- Six a year, two per vehicle, for an underwater vehicle of 185 kg.
- Each leg joins a side rail to the cross beam from which the vehicle is lifted. Both neighbours are welded 6061 tube.
- Datum: middle of the rail's top. The rail is 40 mm wide, but its corners are rounded to 4 mm, which leaves 32 mm flat. The foot must not overhang the rail.
- The beam's underside is level, 170 mm above the datum. The leg meets it 98 mm further inboard.
- A foam fender ring, 160 mm across, sits on the leg's outboard face. Its M8 bolt crosses the leg 160 mm up along the leg's axis.
- Load when lifting at twice the weight: 1.8 kN upward per leg. With a third sling hooked in forward, the upward pull falls to 1.3 kN, but 0.7 kN pulls forward, 262 mm above the datum and 232 mm inboard of it.
- Sea water; the leg must flood and drain. The rail has a 6 mm hole in its top at the datum, and the beam has one in its underside on the leg's axis; both open into the leg.

The two neighbours set a lean of 30 degrees, so the leg is a short tube mitred at both ends, sawn from 6061-T6 for welding.

The lean decides the section. A tube 40 mm deep would leave a footprint of 40 / cos 30° = 46 mm, wider than the rail. At 30 mm deep the footprint is 34.6 mm, which leaves 2.7 mm of rail on each side. That gives no room for a fillet on the flat: the foot's edges stand 1.3 mm past it, over the rounded corners, so the two side welds must fill the corners to the full 3 mm of the leg's wall. Fore and aft the tube keeps 40 mm, because that is how the third sling bends it. Measured along the leg, its pull acts 318 mm from the lower drain hole: 0.7 kN × 318 mm = 223 N m, or about 70 MPa from this load alone, against about 115 for welded 6061.

The axis is 196 mm long between the mitres. Holes of 6 mm, 25 mm from each end, let water in and air out. The last 19 mm of height at each end lies beyond them: it drains through the rail's hole and vents through the beam's. A 14 mm hole at 160 mm takes a sleeve for the fender's M8 bolt, so that tightening it does not dent the 3 mm walls.

CAD program (CadQuery, mm):

```python
"""Yoke leg. The origin is the datum on the rail's top. z runs up the leg's axis, which leans 30 degrees inboard from plumb;
x lies fore and aft, and y looks outboard and up."""

import math
import cadquery as cq

TUBE, WALL, CORNER = 40, 3, 4  # square tube
FLOOD_D = 6
FLOOD_IN = 25
RACK_TOP = 550
SLEEVE = {6: (12, 2.5), 8: (14, 2.5), 12: (20, 3.5)}  # bolt: diameter and wall of the sleeve that keeps it from crushing a tube
YOKE_TOP = 760
YOKE_LEAN = 30
YOKE_LEG_T = 30
YOKE_LEG_L = (YOKE_TOP - TUBE - RACK_TOP) / math.cos(math.radians(YOKE_LEAN))
FENDER_UP = 160  # along a yoke leg

half = YOKE_LEG_T / 2
rise = half * math.tan(math.radians(YOKE_LEAN))  # of a mitred end, from the axis to the inboard face

bore = (
    cq.Workplane("XY", origin=(0, 0, -TUBE))
    .rect(TUBE - 2 * WALL, YOKE_LEG_T - 2 * WALL)
    .extrude(YOKE_LEG_L + 2 * TUBE)
    .edges("|Z")
    .fillet(CORNER - WALL)
)
flood_holes = (
    cq.Workplane("YZ")
    .pushPoints([(0, FLOOD_IN), (0, YOKE_LEG_L - FLOOD_IN)])
    .circle(FLOOD_D / 2)
    .extrude(TUBE, both=True)
)
sleeve_hole = (
    cq.Workplane("XZ")
    .center(0, FENDER_UP)
    .circle(SLEEVE[8][0] / 2)
    .extrude(TUBE, both=True)
)

leg = (
    cq.Workplane("YZ")
    .polyline([(-half, rise), (half, -rise), (half, YOKE_LEG_L - rise), (-half, YOKE_LEG_L + rise)])
    .close()
    .extrude(TUBE / 2, both=True)
    .edges("|Z")
    .fillet(CORNER)
    .cut(bore)
    .cut(flood_holes)
    .cut(sleeve_hole)
)

result = leg
```
